Coarse focus hubs, 40,000 a year, join a microscope's two knobs to a hollow shaft; one design fits both ends and on the left also carries the fine focus gears. From its inner face, the hub runs on a 19.96 mm journal (right) or is drawn by 40 N onto a 45 degree cone 21 mm across (left), surrounds a 19.7 mm gear from 2.7 to 5.6 mm, and is clamped on the shaft's shoulder at 5.8 mm by a 2 mm nut on M7 with 5.5 mm flats, under a wheel at 10.3 mm. Gear pins of 3 mm stand at 12.5 mm radius, at -30 degrees (7.3 mm pinion from 2.7 mm) and +30 degrees (from 10 mm), a 3 mm stop pin at 19 mm and 20 degrees bears 430 N mm, and the knob, bored 47.8 mm, is screwed down at 21 mm height, 18 mm radius, ±85 and 180 degrees.

At 40,000 a year, zinc die casting forms floor, bosses, posts and gear pocket in one shot. Bore, cone, pin seats and threads are machined afterwards, and the hub is painted black.

- The 20 mm bore leaves 0.04 mm on the right journal. Its 45 degree mouth centres the left hub without play.
- The floor is 2.5 mm thick and ends 0.2 mm under the first pinion.
- The central boss is 8 mm high, so the 2 mm nut on it stays 0.3 mm below the wheel. A pocket breaks through its wall and lets the first pinion reach the gear inside the bore.
- A second boss, 9.9 mm high, carries the gear on the other pin.
- Three posts rise to 21 mm and are tapped M2.5 for the knob's screws.
- A hole with two flats takes the torque, so the nut only has to clamp.
- Pin seats are reamed to 2.98 mm for a press fit. The stop pin bears 430/19 = 23 N.

The part in OpenSCAD (millimetres):

```openscad
// Knob hub. Runs on the sleeve, and carries the gears and the coarse knob

$fn = 96;
eps = 0.01;

DRAFT = 1;
COARSE_PITCH = 0.45;  // M2.5

MODULE = 0.5;
SMALL_TEETH = 12;
SMALL_SHIFT = 0.3;
LARGE_TEETH = 38;
GEAR_CENTRES = MODULE * (SMALL_TEETH + LARGE_TEETH) / 2;
GEAR_Y = 43;  // the middle gear
GEAR_ANGLE = -30;
GEAR_PINS = [for (a = [GEAR_ANGLE, -GEAR_ANGLE]) polar(GEAR_CENTRES, a)];  // the middle gear has the second to itself
KNOB_Y = 33;
HUB_D = 47.6;
HUB_FLOOR = 2.5;
HUB_Y = 38.8;
HUB_END = 41;
HUB_THREAD = 7;
HUB_FLATS = 5.5;
JOURNAL_D = 20;
CONE_L = 0.5;  // the tension spring draws the left hub onto a cone, which centres it without play
DOWEL_SEAT = 2.98;  // a press fit on ISO 2338 dowels 3 m6
POSTS = [for (a = [-85, 85, 180]) polar(18, a)];
POST_H = 21;
STOP_PIN_R = 19;
STOP_PIN_ANGLE = 20;
STOP_PIN = polar(STOP_PIN_R, STOP_PIN_ANGLE);
POST_TAP = 2.5;
POST_TAP_DEPTH = 5.5;

end = HUB_END - KNOB_Y;
small_tip_d = MODULE * (SMALL_TEETH + 2 + 2 * SMALL_SHIFT);

function polar(radius, angle) = radius * [cos(angle), sin(angle)];

// A solid of revolution from a profile of [diameter, z]
module turned(profile) {
    rotate_extrude()
        polygon([
            [0, profile[0][1]],
            for (p = profile) [p[0] / 2, p[1]],
            [0, profile[len(profile) - 1][1]]
        ]);
}

// A boss or pocket of diameter d at z0, narrowing toward z1; its wide end runs on by eps
module peg(d, z0, z1, angle = DRAFT) {
    turned([
        [d, z0 - sign(z1 - z0) * eps],
        [d, z0],
        [d - 2 * abs(z1 - z0) * tan(angle), z1]
    ]);
}

// What drill and tap take out, downward from the origin
module tapped(size, depth, pitch = COARSE_PITCH) {
    d = size - pitch;
    drilled = depth + 2 * pitch;
    mirror([0, 0, 1])
        turned([
            [size, -0.5],
            [size, depth],
            [d, depth],
            [d, drilled],
            [0.1, drilled + 0.3 * d]
        ]);
}

// A round with two flats
module flatted(d, flats, length) {
    linear_extrude(length)
        intersection() {
            circle(d = d);
            square([flats, 2 * d], center = true);
        }
}

module hub_casting() {
    difference() {
        union() {
            turned([
                [HUB_D, 0],
                [HUB_D - 0.1, HUB_FLOOR],
                [JOURNAL_D + 5, HUB_FLOOR],
                [JOURNAL_D + 4.8, end]
            ]);
            for (p = POSTS)
                translate(p) peg(6, HUB_FLOOR, POST_H);
            translate(GEAR_PINS[1]) peg(7, HUB_FLOOR, GEAR_Y - KNOB_Y - 0.1);
        }
        translate(GEAR_PINS[0]) peg(small_tip_d + 1.2, end, HUB_FLOOR, 2);
        translate([0, 0, -eps])
            flatted(HUB_THREAD + 0.05, HUB_FLATS + 0.05, end + 2 * eps);
    }
}

difference() {
    hub_casting();
    turned([
        [JOURNAL_D + 2 * CONE_L, -eps],
        [JOURNAL_D + 2 * CONE_L, 0],
        [JOURNAL_D, CONE_L],
        [JOURNAL_D, HUB_Y - KNOB_Y]
    ]);
    for (p = [GEAR_PINS[0], GEAR_PINS[1], STOP_PIN])
        translate([p[0], p[1], -1])
            cylinder(d = DOWEL_SEAT, h = POST_H + 2);
    for (p = POSTS)
        translate([p[0], p[1], POST_H])
            tapped(POST_TAP, POST_TAP_DEPTH);
}
```
